- Motor pinion for the forearm roll of a welding robot.
- Shaft: 14 mm, 25 mm long from its shoulder (datum), 5 mm key, M5 thread in the end for a screw with a 20 mm washer.
- Mating wheel: 63 teeth, module 1.5, 20° pressure angle, 12 mm wide, from 9 to 21 mm in front of the shoulder. Centre distance 73.5 mm.
- Torque 1.3 N m rated, 1.4 N m peak; up to 4,050 rpm, reversing constantly.
- Greased and enclosed; a housing wall stands 42 mm from the shoulder.
- The plate that carries the motor reaches 7 mm in front of the shoulder; the shaft passes through its 50 mm hole.
- Play in the teeth shows at the torch.

The centre distance settles the teeth: 2 x 73.5 / 1.5 - 63 = 35. The load is small, 1.4 N m / 26.25 mm = 53 N, but the pitch line runs at 11 m/s. Wear is the concern, because it would open the play. So the pinion is 16MnCr5: turned, hobbed and case-hardened, and its bore is then ground to true up what hardening moves.

The teeth are 14 mm wide, from 8 to 22 mm, and overlap the wheel by 1 mm at each side, so small errors in depth cost no contact. At 55.5 mm across the tips they are too large for the plate's hole, and run 1 mm clear of its face.

The hub is 26 mm across, which leaves 3.4 mm at the keyway's corners. It is 25.5 mm long, half a millimetre longer than the shaft. The washer therefore bears on the pinion and not on the shaft's end, and pulls it against the shoulder.

The part in CadQuery (millimetres):

```python
"""Roll pinion."""

import math
import cadquery as cq

LEAD = 0.8  # lead-in of bores and spigots
SHAFT, SHAFT_L, KEY = 14, 30, 5
SHAFT_STEP = 5  # flange to the shoulder of a motor's shaft
MODULE = 1.5
PINION_TEETH = 35
BACKLASH = 0.15
GEAR_W = 12
GEAR_Z = 14  # motor's flange to the wheel's teeth


def polar(r, angle):
    return r * math.cos(math.radians(angle)), r * math.sin(math.radians(angle))


def gear_outline(teeth, z):
    """Involute teeth of 20 degrees, one of them on +x."""
    pitch_r = MODULE * teeth / 2
    base_r, root_r, tip_r = pitch_r * math.cos(math.radians(20)), pitch_r - 1.25 * MODULE, pitch_r + MODULE

    def half_angle(r):
        involute = lambda a: math.tan(a) - a
        return math.degrees((math.pi * MODULE - BACKLASH) / (4 * pitch_r) + involute(math.radians(20)) - involute(math.acos(min(base_r / r, 1))))

    flank = [(r, half_angle(r)) for r in (root_r + 0.4 * MODULE, pitch_r, tip_r)]
    foot_r, foot_a = flank[0]
    outline = cq.Workplane("XY").workplane(offset=z).moveTo(*polar(foot_r, -foot_a))
    for k in range(teeth):
        mid = 360 * k / teeth
        rise, fall = ([polar(r, mid + s * a) for r, a in flank] for s in (-1, 1))
        outline = (
            outline.threePointArc(rise[1], rise[2])
            .lineTo(*fall[2])
            .threePointArc(fall[1], fall[0])
            .threePointArc(polar(root_r, mid + 180 / teeth), polar(foot_r, mid + 360 / teeth - foot_a))
        )
    return outline.close()


PINION_L = SHAFT_L - SHAFT_STEP + 0.5
PINION_HUB, PINION_TEETH_Z, PINION_W, PINION_KEYWAY = 26, GEAR_Z - SHAFT_STEP - 1, GEAR_W + 2, SHAFT / 2 + 2.3

hub = cq.Workplane("XY").circle(PINION_HUB / 2).extrude(PINION_L)
keyway = cq.Workplane("XY").box(PINION_KEYWAY, KEY, PINION_L, centered=(False, True, False))  # DIN 6885 keyway

pinion = (
    gear_outline(PINION_TEETH, PINION_TEETH_Z)
    .extrude(PINION_W)
    .union(hub)
    .faces(">Z")
    .workplane()
    .hole(SHAFT)
    .faces("<Z")
    .edges(cq.selectors.RadiusNthSelector(0))
    .chamfer(LEAD)
    .cut(keyway)
)

result = pinion
```
